- Upper half of a clamp that ties a drone's cargo rail to its landing skid. One clamp stands on each side of the rail's end. A matching lower half closes it from below.
- Datum: skid axis, x inward, y up. The skid is a painted tube of 41.275 mm.
- Rail: 38.1 mm square, centre line at y = 13.5, starting at x = 22.5. An M6 bolt crosses it at x = 34.
- The cargo box's wall is at x = 193, and the space up to it is free.
- Load at the bolt: 630 N downward on each clamp. Count on nothing else to keep the clamp from turning on the skid.
- Crews also need a place to hook a lashing strap.
- Mud and rain.
- 800 a year.

The load hangs 34 mm inside the skid, so each clamp must resist 630 N x 34 mm = 21 N m by friction alone. Four M4 screws draw the halves together. With about 11 kN on the tube and a friction of 0.1 on paint, the grip is 45 N m, twice the need.

For the screws to pull on the tube, the halves must not touch beside it. A 1 mm gap runs from the outer edge to x = 48. They meet only at the far end, beyond a window 45 mm long. That window is half of the lashing eye, so the clamp's inner end does two jobs. The rail lies against the jaw and shuts this upper half of the eye, though: a strap or hook goes through below the rail, where the lower half leaves an opening 45 mm long and 18 mm high.

The jaw is 6061 plate of 9.525 mm, milled to outline and drilled through its edge for the screws. Their heads sink 4 mm. Two of them stand at x = 26 and 42, on either side of the rail bolt's 6.6 mm hole. The top at y = 32.5 is level with the rail's.

The model, in CadQuery:

```python
"""Upper jaw."""

import cadquery as cq

CLEARANCE = {3: 3.4, 4: 4.5, 5: 5.5, 6: 6.6, 8: 9}
LEG_D = 41.275
LEG_FOOT = (754, 593, 32.5)
SPLIT = 1  # the gap that each clamp's screws draw on
RAIL_RISE = 13.5
JAW_T, JAW_X, JAW_WINDOW, JAW_SCREWS, JAW_BOLT = 9.525, (-33, 105), (48, 93, 24), (-26, 26, 42, 99), 34
JAW_HEADS = (7.5, 4)


def flank(y, out):
    """An edge face that looks up or down along y; its own x is the piece's, and its own y is -out times z."""
    return cq.Plane((0, y, 0), (1, 0, 0), (0, out, 0))


def jaw():
    """Half a skid clamp with half a lashing eye; x runs inward from the skid, y away from the split. The halves meet only at the eye's end."""
    plate = cq.Workplane("XY", origin=(JAW_X[0], 0, 0)).box(
        JAW_X[1] - JAW_X[0], LEG_FOOT[2], JAW_T, centered=(False, False, True)
    )
    split = cq.Workplane("XY", origin=(JAW_X[0], 0, 0)).box(
        JAW_WINDOW[0] - JAW_X[0], SPLIT, JAW_T, centered=(False, True, True)
    )
    leg = cq.Workplane("XY").circle(LEG_D / 2).extrude(JAW_T / 2, both=True)
    window = (
        cq.Workplane("XY", origin=(sum(JAW_WINDOW[:2]) / 2, 0, 0))
        .box(JAW_WINDOW[1] - JAW_WINDOW[0], 2 * JAW_WINDOW[2], JAW_T)
        .edges("|Z")
        .fillet(3.5)
    )
    return plate.cut(split).cut(leg).cut(window)


upper = (
    jaw()
    .copyWorkplane(cq.Workplane(flank(LEG_FOOT[2], 1)))
    .pushPoints([(x, 0) for x in JAW_SCREWS])
    .cboreHole(CLEARANCE[4], *JAW_HEADS)
    .copyWorkplane(cq.Workplane("XY", origin=(0, 0, JAW_T)))
    .pushPoints([(JAW_BOLT, RAIL_RISE)])
    .hole(CLEARANCE[6], 2 * JAW_T)
)

result = upper
```
